- Houses the air cylinder of a sheet clamp and joins it to the lower jaw.
- Datum: the cylinder's axis and the lower jaw's top face; "front" is toward the sheet.
- Cylinder: 65.5 square with corners rounded to 6.5, 70 long, rod down, lower face at 48. Four M6 x 80 screws pass up through it on 46.5 square. Air ports face one side, at 56 and 110.
- Lower jaw: 100 wide, with clearance holes for M6 x 16 screws 36 in front and 24 behind, 42 to each side; the heads seat 7 below the datum. A step 44 in front has a 0.5 root radius.
- Upper jaw: 36 wide, enters from the front, top at 28.
- The clamp tilts about an axis 57 behind and 4 below the datum. At 0.5 degrees back, the body's top must land on a face 45.2 behind.
- A 10 mm peg stands upright 31 behind; a spring pushes it with up to 160 N.
- Hoses stay within the 100 width.
- Cylinder force: 1.06 kN gripping, 1.18 kN opening.
- 200 a year.

The body is a stiff box round the cylinder, milled from a C45 block of 88 x 100 x 135 and blackened. Its back lies 44 behind the axis. Its top is 139 above the tilt axis, so it meets the stop after 139 x tan 0.5° = 1.2.

The pocket is 70 square and open below, which leaves 2.25 beside the cylinder's flat sides. It is 118 deep, so I want a stout cutter: its corners have a radius of 25.5, and four drilled 20 mm holes make room for the cylinder's corners. Where a hole meets the corner's radius, the gap to the cylinder narrows to 0.36.

The roof is 17 thick. The cylinder's screws enter it by 10, and the peg sits 11 deep from above. Opening loads the two rear M6 jaw screws most, with 1180 x 36 / 60 / 2 = 354 N each.

A 38 wide slot in front lets the upper jaw in. One side is open from 42 up, so fittings and hoses stay within the width. The lower front edge has a 1 mm chamfer that clears the jaw's root radius.

The part in CadQuery (millimetres):

```python
"""Clamp body.

The cylinder's axis stands at x = -121, y = 0, and the lower jaw's top face lies at z = -10. The front is toward -x.
"""

import cadquery as cq


def grid(xs, ys, zs):
    return [(x, y, z) for x in xs for y in ys for z in zs]


def pair(pitch, middle=0):
    return middle - pitch / 2, middle + pitch / 2


PITCH = {4: 0.7, 5: 0.8, 6: 1, 8: 1.25, 10: 1.5, 12: 1.75, 16: 2, 20: 2.5, 36: 4}
ROOT_R = 0.5  # the least radius in an inside corner of hardened work
CYLINDER_L = 45
CYLINDER_HOLES = 46.5
SHORT_STROKE = 25
CLAMP_W = 100
CLAMP_X, CLAMP_Z, HOLDER_Z = (-165, -77), (-10, 125), (-24, 140)
JAW_Z = -24
JAW_W = 36
CLAMP_CYLINDER_X = sum(CLAMP_X) / 2
CLAMP_CYLINDER_Z = 38
CLAMP_POCKET = (70, 25.5, 20)
JAW_WAY_Z = 22
PORT_WAY, PORT_WAY_R, PORT_WAY_IN = (-133, -86, 32), 11, 3
PEG_D = 10
PEG_X = -90
PEG_SEAT = 11
JAW_SCREWS = (6, 16, grid((CLAMP_X[0] + 8, CLAMP_X[1] - 20), pair(84), [JAW_Z + 7]))
CLAMP_CYLINDER_SCREWS = (6, 80, grid(pair(CYLINDER_HOLES, CLAMP_CYLINDER_X), pair(CYLINDER_HOLES), [CLAMP_CYLINDER_Z]))


def tap(d, length, seats):
    """Tapped holes going up from the seats, three pitches deeper than the screws reach."""
    return cq.Workplane("XY").pushPoints(seats).circle(d / 2).extrude(length + 3 * PITCH[d])


(nose, back), (low, top), (pocket, radius, corner_d), roof = CLAMP_X, CLAMP_Z, CLAMP_POCKET, CLAMP_CYLINDER_Z + CYLINDER_L + SHORT_STROKE

body = (
    cq.Workplane("XY", origin=(CLAMP_CYLINDER_X, 0, low))
    .box(back - nose, CLAMP_W, top - low, centered=(True, True, False))
    .edges("<X and <Z")
    .chamfer(2 * ROOT_R)
)

cylinder_pocket = (
    cq.Workplane("XY", origin=(CLAMP_CYLINDER_X, 0, low))
    .rect(pocket, pocket)
    .extrude(roof - low)
    .edges("|Z")
    .fillet(radius)
)
# drilled for the cylinder's corners
pocket_corners = (
    cq.Workplane("XY", origin=(CLAMP_CYLINDER_X, 0, low))
    .rarray(pocket - corner_d, pocket - corner_d, 2, 2)
    .circle(corner_d / 2)
    .extrude(roof - low)
)

jaw_way = cq.Workplane("XY", origin=(nose, 0, low)).box(
    CLAMP_CYLINDER_X - nose, JAW_W + 2, JAW_WAY_Z - low, centered=(False, True, False)
)

# the hoses lie within the clamp's width
port_x0, port_x1, port_z = PORT_WAY
port_y = pocket / 2 - PORT_WAY_IN
port_way = (
    cq.Workplane("XY", origin=(port_x0, port_y, port_z))
    .box(port_x1 - port_x0, CLAMP_W - port_y, HOLDER_Z[1] - port_z, centered=False)
    .edges("|Y")
    .fillet(PORT_WAY_R)
)

peg_hole = cq.Workplane("XY", origin=(PEG_X, 0, top - PEG_SEAT)).circle(PEG_D / 2).extrude(PEG_SEAT)

result = (
    body.cut(cylinder_pocket)
    .cut(pocket_corners)
    .cut(jaw_way)
    .cut(port_way)
    .cut(tap(*JAW_SCREWS))
    .cut(tap(*CLAMP_CYLINDER_SCREWS))
    .cut(peg_hole)
)
```
